A servo rotor of about 1.1 kg turns at up to 5,000 rpm and needs a place at each end where up to 15 g mm of unbalance can be corrected without touching its magnets. The part sits on a steel shaft seat of 24.04 mm, against the end of a steel core 35 mm across; the magnets round that core reach 20.5 mm radius, and their ends stand 0.25 mm from the part. There are 4 mm of free length at the front, between the core and a 27 mm collar on the shaft, and 5 mm of seat at the rear; the finished rotor must pass a 42.4 mm bore, and 40,000 pieces are needed a year.

Correction by drilling needs metal that cuts easily and does no magnetic work. Brass C360 does both: a steel ring this close to the magnets' ends would short part of their flux. The ring is turned from tube.

It is 40 mm outside, which clears the 42.4 bore by 1.2 all round and still covers most of the magnets' ends, so they cannot creep out. With a 24 mm bore that leaves a band 8 mm wide for holes. At 4 mm thick, one flat-bottomed hole 4 mm across and 3 deep at 16 mm radius removes 0.32 g, or 5 g mm. Four such holes, 20° apart, correct about 19 g mm. They are cut with an end mill: an ordinary drill's point is 1.2 mm long and would come through to the core.

The bore is 0.04 under the seat, so the ring is pressed on. The hoop stress is about 125 MPa, which calls for drawn rather than annealed tube. All four edges have 0.5 mm chamfers, which also start the ring on the shaft.

The model, in CadQuery:

```python
"""Balance ring."""

import cadquery as cq

LEAD_IN = 0.5  # chamfer of all four edges
CORE_SEAT_D = 24
BALANCE_D, BALANCE_T = 40, 4


result = (
    cq.Workplane("XY")
    .circle(BALANCE_D / 2)
    .circle(CORE_SEAT_D / 2)
    .extrude(BALANCE_T)
    .edges("%CIRCLE")
    .chamfer(LEAD_IN)
)
```
